- Closes the underside of the hollow nose of a driverless towing cart and carries an obstacle scanner that hangs below it.
- Datum: middle of the rear edge, on the underside; x forward.
- At x 0 to 3 it stands on the top edge of an upright steel wall.
- The steel nose surrounds it: inner side faces at y ±202 as far as x 18, then straight facets to (80, ±81), and a flat front at x 80. Inside bend radius 3 mm. Undersides must be flush.
- Scanner: 0.13 kg, two M4 threads 8 mm deep at (36, ±28), screwed from above.
- Two 4 mm cables rise side by side at (44, ±3).
- Indoors, dusty, with knocks to the nose.
- 200 a year.

The scanner weighs next to nothing, so this plate mainly closes the nose and ties its front to the wall behind. 2 mm S235 is enough, and it welds to the steel around it and takes the same powder coat.

The outline follows the inside of the nose: 404 mm wide at the rear, 80 mm deep, with 3 mm corner radii to sit in the bends. It lies inside the front and on top of the rear wall, so the weld seams are reached from within and the underside stays flush. Everything is in one plane, and the laser cuts outline and holes together.

Two 4.5 mm holes take the scanner's M4 screws; through 2 mm of sheet, an 8 mm screw still has 6 mm in the thread. The two cables, with centres 6 mm apart, need 10 mm side by side, and the 16 mm hole between the screws passes them.

CAD program (FreeCAD, mm):

```python
"""Nose floor, drawn in the cart's own frame: the brief's datum lies at (418, 0, 125)."""

import math
import FreeCAD as App
import Part
from FreeCAD import Vector

WALL = 3
THIN = 2
HALF = 205
CHIN_Z = 125
NOSE_X = 501
CORNER_X = 438
SLOT_X = 421
NOSE_FLAT = 82
FACET = math.atan2(NOSE_X - CORNER_X, HALF - NOSE_FLAT)
SCANNER_X = 462
SCANNER_PITCH = 56
CLEAR = {3: 3.4, 4: 4.5, 5: 5.5, 6: 6.6, 8: 9, 10: 11}
UP = Vector(0, 0, 1)
SIDES = (1, -1)

SCANNER_SCREW_AT = [Vector(SCANNER_X - 8, s * SCANNER_PITCH / 2, CHIN_Z + THIN) for s in SIDES]


def drill(body, places, d, depth=25):
    """Plain holes that run down from the places."""
    return body.cut([Part.makeCylinder(d / 2, depth, p, -UP) for p in places])


def nose_plan(inset, rear, z):
    """The outline of the nose, moved in all round."""
    corner, flat = CORNER_X - inset * math.tan(math.pi / 4 - FACET / 2), NOSE_FLAT - inset * math.tan(FACET / 2)
    side, front = HALF - inset, NOSE_X - inset
    points = [(rear, -side), (corner, -side), (front, -flat), (front, flat), (corner, side), (rear, side)]
    return Part.Face(Part.makePolygon([Vector(x, y, z) for x, y in points + points[:1]]))


rear = SLOT_X - WALL
floor = nose_plan(WALL, rear, CHIN_Z).extrude(UP * THIN)

# The upright edges are rounded, except the two at the rear
corners = [e for e in floor.Edges if e.BoundBox.ZLength > THIN / 2 and e.CenterOfMass.x > rear + 1]
floor = floor.makeFillet(WALL, corners)

floor = drill(floor, SCANNER_SCREW_AT, CLEAR[4])
floor = drill(floor, [Vector(SCANNER_X, 0, CHIN_Z + THIN)], 16)

result = floor
Part.show(result)
```
